Two corners of a mobile robot's base carry a safety scanner each. Please design the support under it.

Take the inner corner of the 2 mm steel side and end walls as datum, at the height where both walls are cut away. The cut runs 118 mm along the side wall and 113 mm along the end wall. The scanner's foot stands level with the cut edges. It is 104 mm square, and its centre is 56 mm from each wall. Four M5 screws come up from below, 64 mm apart along the side wall and 84 mm apart along the end wall.

A wheel hood lies 92 mm below the cut edges. The scanner weighs 1.15 kg, but people lean on it: allow 200 N downward. Yearly need: 40.

A hand pressing on the scanner is the real load; its weight is only 11 N. A flat plate is enough: 4 mm S235, laser-cut and welded to both walls, then powder-coated with the base.

It measures 118 × 113 mm, so it fills the cut corner and supports the whole foot. Its top is flush with the cut edges. Counting only the weld to the end wall, 200 N at 56 mm gives 6 × 200 × 56 / (113 × 4²) = 37 MPa. That is the plate; the 2 mm wall, also S235, must carry the same moment and is the weaker: 6 × 200 × 56 / (113 × 2²) = 149 MPa. Both are below the steel's 235 MPa, and the second welded edge helps further.

Four 5.5 mm holes let the M5 screws pass with some play for setting the scanner square. The free inner corner is rounded to 8 mm.

The model, in CadQuery:

```python
"""Scanner shelf.

The origin is on the ground under the middle of the base: x runs along the side wall, y along the end wall, z up.
The walls' inner corner at the cut edges, the brief's datum, lies at (443, 308, 285)."""

import cadquery as cq

BASE_L = 890
BASE_W = 620
SKIN, PLATE = 2, 4
IN_X = BASE_L / 2 - SKIN
IN_Y = BASE_W / 2 - SKIN
NOTCH_X, NOTCH_Y, NOTCH_Z = 325, 195, 285
SCANNER_X = 387
SCANNER_Y = 252
SCANNER_BOLTS = (64, 84)
CLEAR = {2: 2.4, 2.5: 2.9, 3: 3.4, 4: 4.5, 5: 5.5, 6: 6.6, 8: 9, 10: 11, 12: 13}

shelf = (
    cq.Workplane("XY", origin=(0, 0, NOTCH_Z - PLATE))
    .moveTo(NOTCH_X, NOTCH_Y)
    .lineTo(IN_X, NOTCH_Y)
    .lineTo(IN_X, IN_Y)
    .lineTo(NOTCH_X, IN_Y)
    .close()
    .extrude(PLATE)
    .edges("|Z and <X and <Y")
    .fillet(8)
)

# Round openings, cut with the outline.
openings = (
    cq.Workplane("XY", origin=(SCANNER_X, SCANNER_Y, NOTCH_Z - PLATE))
    .rect(*SCANNER_BOLTS, forConstruction=True)
    .vertices()
    .circle(CLEAR[5] / 2)
    .extrude(PLATE)
)

result = shelf.cut(openings)
```
